Needed: the body of a control box that stands on the deck of a welding carriage. Two flat side plates and a sloping control panel close it. The datum is the middle of its lower front edge; x is to the right, y to the back, z up, in mm.

- Deck: M4 threads at (-7, 56), (23, 56) and (8, 25). Three cables of 3 to 3.6 mm come up through a 20 mm hole at (17, 74) and mustn't chafe.
- Side plates, 60 apart: each is held by M3 screws at (y, z) = (7.5, 41), (94.5, 10) and (94.5, 110). Their outline is 102 deep, 53 high in front and 120 at the back, so they stand 3 above the slope and cover the panel's edges. The front wall itself is 50 high.
- Panel: lies at 45° from the top of the front, on a slope 99 long. Its M3 screws form a rectangle of 49 x 87, centred on the slope.
- Front sockets: a 22 mm body with three M2.5 screws on a 30 mm circle at (x, z) = (-10.5, 24), and a 16 mm body at (17, 28.5).
- A post stands at x = 37.5.

It sees spatter, dust and knocks, indoors. Yearly need: 400.

At 400 a year this is laser-cut and folded work: DC01 sheet, 1 mm thick, powder-coated.

One strip wraps round as front, floor, back and top. Both sides and the slope stay open, so the sockets and wiring can be reached before the plates go on.

A 1 mm sheet holds only two turns of M3 thread, so the screws go into clinch nuts in 4.2 mm holes. The nuts need metal behind the plates: 12 mm flanges along the front and back walls carry the side screws, and a 12 mm lip at each end of the slope carries the panel's. The flanges start 4 mm above the floor and stop short of the upper bends, so the folds don't run into each other. That leaves eight reliefs beside the plates: 2 mm wide and 4 mm each way from the corner at the foot of the front and at the foot and top of the back, 2 x 1 mm at the top of the front. Left open, they would let spatter and dust in to the wiring, so all eight are filled with silicone once the box is on the deck and the plates are on. It is a neutral-cure grade, which gives off no acid to corrode the contacts inside. Whoever takes a plate off cuts the silicone with a knife, and fills the reliefs afresh afterwards.

The cable hole is 15 mm, for a rubber grommet. Its 19 mm rim drops into the deck's 20 mm hole, and the floor still lies flat.

The part in CadQuery (millimetres):

```python
"""Control housing."""

import math
import cadquery as cq

RIGHT = (1, 0, 0)
SIDES = (-1, 1)
CLEAR = {2.5: 2.9, 3: 3.4, 4: 4.5, 5: 5.5, 6: 6.6, 8: 8.5}
CLINCH = {3: (4.2, 6.3, 1.5), 4: (5.4, 7.9, 2), 5: (6.4, 8.7, 2)}  # self-clinching nuts: hole, body, height
SHEET = 1
FLANGE = 12
FLANGE_SCREW = 7.5
BOX_W = 60
BOX_D = 102
BOX_FRONT = 50
BOX_H = 120
BOX_LIP = 12
SLOPE = 45
SLOPE_L = (BOX_H - BOX_FRONT) / math.sin(math.radians(SLOPE))
RIDGE_Y = SLOPE_L * math.cos(math.radians(SLOPE))
BOX_SCREWS = [(-7, 56), (23, 56), (8, 25)]
GROMMET_AT = (17, 74)
GROMMET_HOLE = 15
BOX_SIDE_SCREWS = [(FLANGE_SCREW, 41), (BOX_D - FLANGE_SCREW, 10), (BOX_D - FLANGE_SCREW, 110)]
PANEL_SCREWS = [(24.5 * a, SLOPE_L / 2 + 43.5 * b) for a in SIDES for b in SIDES]
POWER_SOCKET_AT, TRIGGER_SOCKET_AT, SOCKET_D, SOCKET_PCD = (-10.5, 24), (17, 28.5), 22, 30


def ring(pcd, count, start=0):
    return [(pcd / 2 * math.cos(a), pcd / 2 * math.sin(a)) for a in (math.radians(start + 360 * k / count) for k in range(count))]


def folded(workplane, path, t, r):
    """The section of a folded strip: path is its outer face with sharp corners, the metal lies to its left.

    Every bend turns left.
    """
    path = [cq.Vector(*p) for p in path]
    ways = [(b - a).normalized() for a, b in zip(path, path[1:])]
    lefts = [cq.Vector(-w.y, w.x) for w in ways]
    reach = r + t
    bends = []
    for corner, m, n in zip(path[1:], lefts, lefts[1:]):
        centre = corner + (m + n) * (reach / (1 + m.dot(n)))
        bends.append((centre, m, (m + n).normalized(), n))

    section = workplane.moveTo(path[0].x, path[0].y)
    for centre, *normals in bends:
        start, middle, end = (centre - w * reach for w in normals)
        section = section.lineTo(start.x, start.y).threePointArc((middle.x, middle.y), (end.x, end.y))
    section = section.lineTo(path[-1].x, path[-1].y)

    last = path[-1] + lefts[-1] * t
    section = section.lineTo(last.x, last.y)
    for centre, *normals in reversed(bends):
        start, middle, end = (centre - w * r for w in normals)
        section = section.lineTo(end.x, end.y).threePointArc((middle.x, middle.y), (start.x, start.y))
    first = path[0] + lefts[0] * t
    return section.lineTo(first.x, first.y).close()


def block(x, y, z):
    """A box between two values on each axis."""
    return (
        cq.Workplane("XY")
        .box(abs(x[1] - x[0]), abs(y[1] - y[0]), abs(z[1] - z[0]), centered=False)
        .translate((min(x), min(y), min(z)))
    )


def pins(plane, places, d, depth):
    """Cutters for round holes through sheet that lies within depth of the plane."""
    return cq.Workplane(plane).workplane(offset=-depth).pushPoints(places).circle(d / 2).extrude(2 * depth)


PANEL_PLANE = cq.Plane((0, 0, BOX_FRONT), RIGHT, (0, -math.sin(math.radians(SLOPE)), math.cos(math.radians(SLOPE))))


def side_flanges(width, y, way, z, t):
    """Both side flanges of the wall whose outer face lies at y; way points into the box."""
    path = [(-width / 2, y + way * FLANGE), (-width / 2, y), (width / 2, y), (width / 2, y + way * FLANGE)]
    return folded(cq.Workplane("XY", origin=(0, 0, z[0])), path[::way], t, t).extrude(z[1] - z[0])


lip = BOX_LIP * math.sqrt(0.5)
path = [(lip, BOX_FRONT + lip), (0, BOX_FRONT), (0, 0), (BOX_D, 0), (BOX_D, BOX_H), (RIDGE_Y, BOX_H), (RIDGE_Y - lip, BOX_H - lip)]
housing = folded(cq.Workplane("YZ", origin=(-BOX_W / 2, 0, 0)), path, SHEET, SHEET).extrude(BOX_W)

for y, way, top, relief in ((0, 1, BOX_FRONT - 3.5, SHEET), (BOX_D, -1, BOX_H - 4, 4)):
    for s in SIDES:  # room for the flange's bend, with its relief, which silicone fills once the plates are on
        housing = housing.cut(block((s * (BOX_W / 2 - 2 * SHEET), s * BOX_W), (y, y + 4 * way), (0, top + relief)))
    housing = housing.union(side_flanges(BOX_W, y, way, (4, top), SHEET))

socket_screws = [(POWER_SOCKET_AT[0] + x, POWER_SOCKET_AT[1] + z) for x, z in ring(SOCKET_PCD, 3, 90)]
housing = (
    housing
    .cut(pins("XZ", [POWER_SOCKET_AT], SOCKET_D + 0.5, SHEET))
    .cut(pins("XZ", socket_screws, CLEAR[2.5], SHEET))
    .cut(pins("XZ", [TRIGGER_SOCKET_AT], 16.2, SHEET))
    .cut(pins("XY", BOX_SCREWS, CLEAR[4], SHEET))
    .cut(pins("XY", [GROMMET_AT], GROMMET_HOLE, SHEET))
    .cut(pins(PANEL_PLANE, PANEL_SCREWS, CLINCH[3][0], SHEET))
    .cut(pins("YZ", BOX_SIDE_SCREWS, CLINCH[3][0], BOX_W))
)

result = housing
```
